At the tail of a tracked robot, one part must carry the charging inlet and a marking panel, about 4 kg together, and guide cables.

Heights are from the floor, widths from the centre line.

- Deck: top at 291, 8 thick, with a notch 230 wide, open to the rear. The part's front face lies at the notch's inner end.
- Feet: two, 125 x 40 x 6, lie on the deck before the part, from x = 70 to 195 on each side. They are welded to its front face, and two M8 screws hold each to the deck.
- Charging box: 80 x 60 outside with a weld seam round its mouth, centred at height 209. It passes forward through the part. Its flange, 118 x 92, lies on the rear face and has M6 threads at x = ±51, 19 above and below centre. A hatch covers it.
- Panel: M6 fixings at x = ±70, heights 388 and 518.
- Cables: two of 6 mm, one at x = 106 and one at x = -106, pass around height 340, in rubber-lined openings.

Stones can come up from below and must not strike the hatch first. Mud and water everywhere. We build ten a year.

Inlet, cables and panel lie one above the other in one plane, so a single upright plate carries all three. It is 6 mm S235, laser-cut and bent once.

Below the deck it is 156 wide and passes through the notch. At the deck's top it widens to 260, so its shoulders rest on the deck by 15 mm each side and take the weight. These edges are only 6 mm deep, and the screwed feet keep the plate from tipping. Above 400 it narrows to 190, enough for the panel's holes.

The opening for the charging box is 87 x 67, which leaves 3.5 mm round the box for its seam. Four 6.6 holes meet the flange's threads. Two upright slots, 80 x 16, take the cables and their rubber lining, with 16 mm of plate outside them.

At the bottom the plate bends back by 90 degrees into a shelf. It lies about 7 below the hatch and reaches 105 behind the plate's front face, well past the hatch, so a stone from below meets it first.

The model, in build123d:

```python
"""Rear bracket. x is the width from the centre line, y the height from the floor, and z runs to the rear from the plate's front face."""

import math
from build123d import *

DECK_Z, DECK_T = 283, 8
DECK_TOP = DECK_Z + DECK_T
BRACKET_T = 6
BRACKET_BEND = 155
SHELF_L = 100
CABLE_SLOTS, CABLE_SLOT = [(-106, 345), (106, 345)], (80, 16)
CHARGE_Z = 209
CHARGE_BOX = (80, 60, 60, 4)
CHARGE_SCREWS = [(x, z) for x in (-51, 51) for z in (-19, 19)]
PANEL_Z = 453
PANEL_STUDS = [(x, z) for x in (-70, 70) for z in (-65, 65)]
CLEAR = {3: 3.4, 4: 4.5, 5: 5.5, 6: 6.6, 8: 9, 10: 11, 12: 13.5}


def holes(d, points):
    with Locations(*points):
        Circle(d / 2, mode=Mode.SUBTRACT)


def both(*half):
    """A polygon from its right half."""
    return Polygon(*half, *[(-x, y) for x, y in reversed(half)], align=None)


def allowance(angle, t):
    """Length of a bend in the flat; the inside radius is one thickness."""
    return math.radians(abs(angle)) * 1.38 * t


def hinge_line(line, side, angle, t):
    return Axis((0, line - side * allowance(angle, t) / 2, 2 * t if angle > 0 else -t), (side if angle > 0 else -side, 0, 0))


def flange_place(line, side, angle, t):
    """Where the flat beyond a bend along x comes to lie."""
    axis = hinge_line(line, side, angle, t).position
    return Pos(axis) * Rot(side * angle, 0, 0) * Pos(-axis) * Pos(0, -side * allowance(angle, t), 0)


def folded(flat, t, bends):
    """A sheet bent from its flat, at (y, side, angle)."""
    strip = lambda y0, y1: flat & Pos(0, (y0 + y1) / 2) * Face.make_rect(2000, abs(y1 - y0))
    solids, ends = [], {-1: -2000, 1: 2000}
    for line, side, angle in bends:
        start, end = (line + way * side * allowance(angle, t) / 2 for way in (-1, 1))
        ends[side] = start
        solids += [flange_place(line, side, angle, t) * Solid.extrude(face, (0, 0, t)) for face in strip(end, side * 2000).faces()]
        for box in (face.bounding_box() for face in strip(start, end).faces()):
            section = Face(Wire.make_polygon([(box.min.X, start, 0), (box.max.X, start, 0), (box.max.X, start, t), (box.min.X, start, t)]))
            solids.append(Solid.revolve(section, abs(angle), hinge_line(line, side, angle, t)))
    return [Solid.extrude(face, (0, 0, t)) for face in strip(ends[-1], ends[1]).faces()] + solids


BRACKET_BENDS = [(BRACKET_BEND, -1, 90)]


def bracket_flat():
    with BuildSketch() as flat:
        both((78, BRACKET_BEND - SHELF_L), (78, DECK_TOP), (130, DECK_TOP), (130, 400), (95, 400), (95, PANEL_Z + 85))
        fillet([v for v in flat.vertices() if not DECK_TOP - 1 < v.Y < DECK_TOP + 1], 6)
        with Locations(*CABLE_SLOTS):
            SlotOverall(*CABLE_SLOT, rotation=90, mode=Mode.SUBTRACT)
        with Locations((0, CHARGE_Z)):
            RectangleRounded(CHARGE_BOX[0] + 7, CHARGE_BOX[1] + 7, 12, mode=Mode.SUBTRACT)  # clear of the charging box's seam
            holes(CLEAR[6], CHARGE_SCREWS)
        holes(CLEAR[6], [(x, PANEL_Z + z) for x, z in PANEL_STUDS])
    return flat.sketch


with BuildPart() as bracket:
    add(folded(bracket_flat(), BRACKET_T, BRACKET_BENDS))

result = bracket.part
```
